Under each corner of a furnace's square steel deck, a diagonal brace is to keep the frame square and hold up the 6 mm floor sheet where it would otherwise span from the frame's corner to the chamber's opening. Taking the chamber's axis as datum, the two deck beams it joins stand at right angles with their inner faces at 1,650 mm, the brace's centreline crosses the corner's diagonal at 1,900 mm, and the sheet's underside lies flush with the beams' tops; the beams are 200 mm high, and air cylinders below the deck require everything nearer than 1,800 mm along the diagonal to stay free. Two fitters with tools, 3 kN together, may stand over its middle, the hall is dry, and three furnaces a year with four corners each take 12 braces.

A straight member at 45 degrees turns each corner into a triangle, which holds the frame square in push and in pull. It is S235 box section, 100 x 100 x 5 mm, sawn and welded.

On its centreline it measures 867 mm between the beams' faces. Both ends are mitred at 45 degrees in opposite directions, so they lie flat on the beams; the side toward the chamber is 967 mm long and the side toward the corner 767 mm. Only at the top do the beams' edges, rounded to 16 mm, leave the brace's top wall 4 to 16 mm clear, so the weld runs down both sides and along the underside. With a 3 mm throat, the straight 74 mm down each side alone takes an end's 1.5 kN at 3.4 MPa.

The standing load doesn't decide the section: 3 kN x 867 mm / 4 over about 54,200 mm³ gives 12 MPa. Between its rounded corners, the box offers the thin floor sheet a flat seat 80 mm wide, and its inner face, at 1,850 mm from the axis, stays 50 mm outside the space kept for the air cylinders. At half the beams' height, it leaves the lower part of the corner open.

The part in build123d (millimetres):

```python
"""Deck brace, drawn along z: its centreline starts at z = 0 on one beam's face; x points toward the chamber's axis, y up."""

from math import cos, radians, sin, sqrt
from build123d import *

FRAME_AT = 1740  # legs, beams and lift screws from the axis
LEG = (180, 180, 8)
FRAME_IN = FRAME_AT - LEG[0] / 2
BRACE, BRACE_AT = (100, 100, 5), 1900  # under the deck's corners
BRACE_L = 2 * (FRAME_IN * sqrt(2) - BRACE_AT)
LOW = (Align.CENTER, Align.CENTER, Align.MIN)


def lifted(z):
    return Pos(0, 0, z)


def cross_holes(d, length, *places):
    """Holes along each place's own z, half the length each way."""
    with Locations(*places):
        Cylinder(d / 2, length, mode=Mode.SUBTRACT)


def rod(d, place, z0, z1, mode=Mode.ADD):
    with Locations(place * lifted(min(z0, z1))):
        Cylinder(d / 2, abs(z1 - z0), align=LOW, mode=mode)


def mitres(length, start, end):
    for z, angle, keep in ((0, start, Keep.TOP), (length, end, Keep.BOTTOM)):
        split(bisect_by=Plane((0, 0, z), z_dir=(-sin(radians(angle)), 0, cos(radians(angle)))), keep=keep)


section = BRACE
length = BRACE_L
start = -45
end = 45
hole = 0
holes = ()
access = 0

w, h, wall = section
with BuildPart() as piece:
    with BuildSketch(Plane.XY.offset(-w)):
        RectangleRounded(w, h, 2 * wall)
        RectangleRounded(w - 2 * wall, h - 2 * wall, wall, mode=Mode.SUBTRACT)
    extrude(amount=length + 2 * w)
    mitres(length, start, end)
    if holes:
        cross_holes(hole, 2 * max(w, h), *holes)
    for place in holes if access else ():
        rod(access, place, -max(w, h), 0, Mode.SUBTRACT)

result = piece.part
```
